Design the piece that joins a folding handle's tube to its hinge on the left side.

Datum, in mm: the hinge axis, and the outer face of a locking disc.
- Locking disc: 62 diameter, with M4 threads 23 to each side of the axis, square to the tube.
- An M8 tie rod passes through and must slide freely.
- A clamping lever presses on a washer 1.6 thick and 16 wide, over the rod. Where the tube begins, the lever's arm sweeps past 18 above its seat.
- Handle tube: 25 diameter, beginning 20 from the axis and running straight away from it. Its centre is 18.5 from the disc's face. It has cross holes for M6 bolts at 40, 68 and 96, parallel to the disc's face.
- Grip 191 from the axis. Up to 300 N may come on this side alone.

It is used outdoors. 400 a year.

The tube has to be held from both sides and the disc needs a flat seat, so the arm becomes an open channel on a round plate. I mill it from 6061. A cast arm would need a tool, and 400 a year is few for that.

The floor is 6 mm thick, which puts the 25 mm tube's centre at the given 18.5. Two walls, 4 mm thick and 28 mm high, stand 25.2 mm apart, and three cross bolts go through walls and tube. The arm reaches 110 mm from the axis, 14 mm past the last bolt, and is 141 mm long with its round plate.

At the hinge, the plate's radius of 31 mm matches the disc. With 300 N on this side the moment is 57 N m. Where the tube begins, the floor is about 47 mm wide. A push that turns the handle about its hinge bends it edgewise, and the stress stays under 30 MPa. A push square to the disc bends it flat: 300 × 171 / (47 × 6² / 6) = 182 MPa. 6061 in the T6 temper yields at about 240 MPa, so the arm holds that too, but only 1.3 times over, and the stock must be T6.

A boss 14 mm high carries the washer and lever. The lever's arm then passes 14 + 1.6 + 18 = 33.6 mm up, over a tube whose top is at 31. The 8.4 mm bore lets the rod slide.

The model, in build123d:

```python
"""Left handle arm."""

from build123d import *

SIDES = (-1, 1)  # the two walls, on either side of the tube
BASE = (Align.CENTER, Align.CENTER, Align.MIN)
DISC_R = 31
LOCK_SCREWS = 23
ARM_BORE = 8.4
ARM_FLOOR, ARM_H, ARM_WALL, ARM_FROM, ARM_LEN, ARM_BOSS_D, ARM_BOSS_H, ARM_BOLTS = 6, 28, 4, 20, 110, 16, 14, [40, 68, 96]
BOW_D = 25
ARM_W = BOW_D + 0.2 + 2 * ARM_WALL
CLEAR = {3: 3.4, 4: 4.5, 5: 5.5, 6: 6.6, 8: 9, 10: 10.5}  # clearance holes


def at(x, y, z, way=(0, 0, 1), ref=None):
    """A place whose z points along way, and whose x along ref."""
    return Plane((x, y, z), x_dir=ref, z_dir=way).location


def arm_outline(throat=6):
    with BuildSketch(mode=Mode.PRIVATE) as outline:
        Circle(DISC_R)
        Rectangle(ARM_LEN, ARM_W, align=(Align.MIN, Align.CENTER))
        fillet(outline.vertices().filter_by_position(Axis.X, 0, DISC_R), throat)
    return outline.sketch


bore = ARM_BORE

with BuildPart() as arm:  # about the handle's hinge, x toward the grip
    extrude(arm_outline(), amount=ARM_FLOOR)
    Cylinder(ARM_BOSS_D / 2, ARM_BOSS_H, align=BASE)
    with Locations(*[(ARM_FROM, side * (ARM_W - ARM_WALL) / 2) for side in SIDES]):
        Box(ARM_LEN - ARM_FROM, ARM_WALL, ARM_H, align=(Align.MIN, Align.CENTER, Align.MIN))
    Hole(bore / 2)
    with GridLocations(0, 2 * LOCK_SCREWS, 1, 2):
        Hole(CLEAR[4] / 2)
    with Locations(*[at(x, 0, ARM_FLOOR + BOW_D / 2, (0, 1, 0)) for x in ARM_BOLTS]):
        Hole(CLEAR[6] / 2)

result = arm.part
```
